One side of a robot's wrist turns in a thin ball bearing, 55 by 68 by 7 mm, which must not creep out of its seat in the forearm's fork. The seat is a 68 mm bore, 7.5 mm deep from a flat machined face, and the bearing is meant to float in it by 0.25 mm each way, since the other side of the wrist takes all thrust. Tapped M4 holes lie in that face on a 79 mm circle, at 0°, 90°, 180° and 270°. The bearing's inner ring turns and is 59.1 mm across at its shoulder; a surrounding wall leaves a circle of 92 mm, and a belt runs 11 mm above the face. The need is 1,000 a year.

The part only has to stand in the way of the outer ring, so a flat washer-like plate is enough. I take 2 mm S235 sheet, laser-cut and zinc-plated.

The inside diameter is 64 mm. It overlaps the 68 mm outer ring by 2 mm all round and stays 2.4 mm clear of the turning inner ring. The plate lies flat on the face and has no step to press on the bearing. With a 7 mm bearing in a 7.5 mm seat, the 0.5 mm of total float remains.

The outside is 89 mm, 1.5 mm inside the wall. Four 4.5 mm holes on the 79 mm circle leave 2.7 mm of metal outside them and 5.2 mm inside. Low button-head screws keep the whole stack about 4 mm high, well under the belt.

CAD program (build123d, mm):

```python
"""Bearing retainer."""

import math
from typing import NamedTuple
from build123d import *

WRIST_X = 630  # the bearing's axis, along the forearm
PITCH = {3: 0.5, 4: 0.7, 5: 0.8, 6: 1, 8: 1.25, 10: 1.5, 12: 1.75, 14: 2}
TAP_DRILL = {3: 2.5, 4: 3.3, 5: 4.2, 6: 5, 8: 6.8, 10: 8.5, 12: 10.2, 14: 12}
CLEARANCE = {3: 3.4, 4: 4.5, 5: 5.5, 6: 6.6, 8: 9, 10: 11, 14: 15.5}


def far(x, y, z):
    return Plane((x, y, z), (1, 0, 0), (0, 1, 0))


def polar(radius, angle, centre=(0, 0)):
    return centre[0] + radius * math.cos(math.radians(angle)), centre[1] + radius * math.sin(math.radians(angle))


def ring(circle, count, start=0):
    return [polar(circle / 2, start + 360 * k / count) for k in range(count)]


CENTRE = [(0, 0)]


class Holes(NamedTuple):
    """Like holes that go into a face. kind: plain, tapped, reamed or sunk."""
    face: Plane
    spots: list
    d: float
    depth: float
    kind: str = "plain"
    through: bool = True
    above: float = 0  # a curved or sloping wall may stand so far over the face

    @property
    def drilled(self):
        """How deep the drill's full diameter goes."""
        return self.depth + (0 if self.through else math.ceil(2 * PITCH[self.d]) if self.kind == "tapped" else 0.6 * (self.kind == "reamed"))

    @property
    def pointed(self):
        """It is drawn with the cone of a 118 degree drill."""
        return not self.through and self.kind in ("plain", "reamed")

    @property
    def places(self):
        return [self.face.location * Pos(u, v) for u, v in self.spots]


class Screws(NamedTuple):
    """Like screws whose heads bear on a face, through a grip, into tapped holes."""
    face: Plane
    spots: list
    size: int
    length: float
    grip: float

    @property
    def places(self):
        return [self.face.location * Pos(u, v) for u, v in self.spots]

    def clear(self):
        return Holes(self.face, self.spots, CLEARANCE[self.size], self.grip)

    def tapped(self, through=0):
        depth = through or math.ceil(self.length - self.grip + 2 * PITCH[self.size])
        return Holes(self.face.offset(-self.grip), self.spots, self.size, depth, "tapped", bool(through))


class Seat(NamedTuple):
    """A stepped bore in a machined face: (diameter, depth) of each step. Steps in fits locate something, and have a lead-in."""
    face: Plane
    steps: list
    fits: tuple = ()

    def floor(self, step):
        return self.face.offset(-self.steps[step][1])


def cutter(profile):
    """The room that a turning tool of this profile clears, about z."""
    return Solid.revolve(Face(Wire.make_polygon([(r, 0, z) for r, z in profile])), 360, Axis.Z)


def drill(*groups):
    tools = []
    for holes in groups:
        pilot = TAP_DRILL[holes.d] if holes.kind == "tapped" else holes.d - 0.2 * (holes.kind == "reamed")
        tip = [(pilot / 2, -holes.depth), (pilot / 2, -holes.drilled)] if holes.drilled > holes.depth else []
        tool = cutter([(0, holes.above), (holes.d / 2, holes.above), (holes.d / 2, -holes.depth), *tip, (0, -holes.drilled - 0.3 * pilot * holes.pointed)])
        tools += [place * tool for place in holes.places]
    add(tools, mode=Mode.SUBTRACT)


FORK_GAP = 83
BAY_FLOOR = 50
FORK_BEARING = (55, 68, 7)
PRONG = BAY_FLOOR - FORK_GAP / 2
FLOAT = 0.25  # of the fork's bearing, each way: the other side of the wrist takes the thrust
FORK_BEARING_SEAT = Seat(far(WRIST_X, BAY_FLOOR, 0), [(FORK_BEARING[1], FORK_BEARING[2] + 2 * FLOAT), (64, PRONG)], (FORK_BEARING[1],))
RETAINER, RETAINER_SHEET = (64, 89), 2
RETAINER_SCREWS = Screws(FORK_BEARING_SEAT.face.offset(RETAINER_SHEET), ring(79, 4), 4, 10, RETAINER_SHEET)


def holes_at(spots, d):
    return [Pos(u, v) * Face(Wire.make_circle(d / 2)) for u, v in spots]


thickness = RETAINER_SHEET
faces = holes_at(CENTRE, RETAINER[1])
openings = holes_at(CENTRE, RETAINER[0]) + holes_at(RETAINER_SCREWS.spots, CLEARANCE[4])
holes = ()

with BuildPart() as piece:
    with BuildSketch():
        add(faces)
        if openings:
            add(openings, mode=Mode.SUBTRACT)
    extrude(amount=thickness)
    if holes:
        drill(*holes)

result = piece.part
```
